- Holds a hydraulic shock absorber at the end of a gantry axis.
- Absorber: round body 64 mm, passing through the block; square flange 90 x 90 mm with four 11 mm holes on a 70 mm square, lying on the side from which the blow comes.
- The absorber's axis runs 76 mm above the flat steel seat on which the block stands.
- Blow: 12 kN along that axis, pressing the flange against the block.
- Room: the seat is flat for 52 mm to either side of the axis.
- 72 a year, used indoors.

A 12 kN blow 76 mm above the seat gives 0.91 kN m at the foot. An upright plate 100 mm wide and 25 mm thick takes that at 88 MPa, which S355 bears without a gusset, so the block stays a single flat piece, welded along its foot.

The flange bears on the front face, so the blow presses it home and the screws only hold it in place. The bore is 66 mm, which leaves 1 mm all round the body. Four M10 threads on the 70 mm square use the full 25 mm thickness. The plate is 130 mm high and ends 54 mm above the axis, 9 mm beyond the flange.

Outline and bore are laser cut. The threads are tapped after welding, so heat doesn't spoil them.

The part in CadQuery (millimetres):

```python
"""Stop block, drawn lying on its back: the absorber's axis is z, the seat is at y = -76, and the flange bears on the top face."""

import cadquery as cq

ABSORBER = dict(d=64, holes=(70, 70))
STOP = (100, 130, 25)
STOP_HOLE = 76

result = (
    cq.Workplane("XY")
    .box(*STOP, centered=(True, False, False))
    .translate((0, -STOP_HOLE, 0))
    .faces(">Z")
    .workplane(origin=(0, 0, STOP[2]))
    .hole(ABSORBER["d"] + 2)
    .faces(">Z")
    .workplane(origin=(0, 0, STOP[2]))
    .rarray(*ABSORBER["holes"], 2, 2)
    .hole(10)
)
```
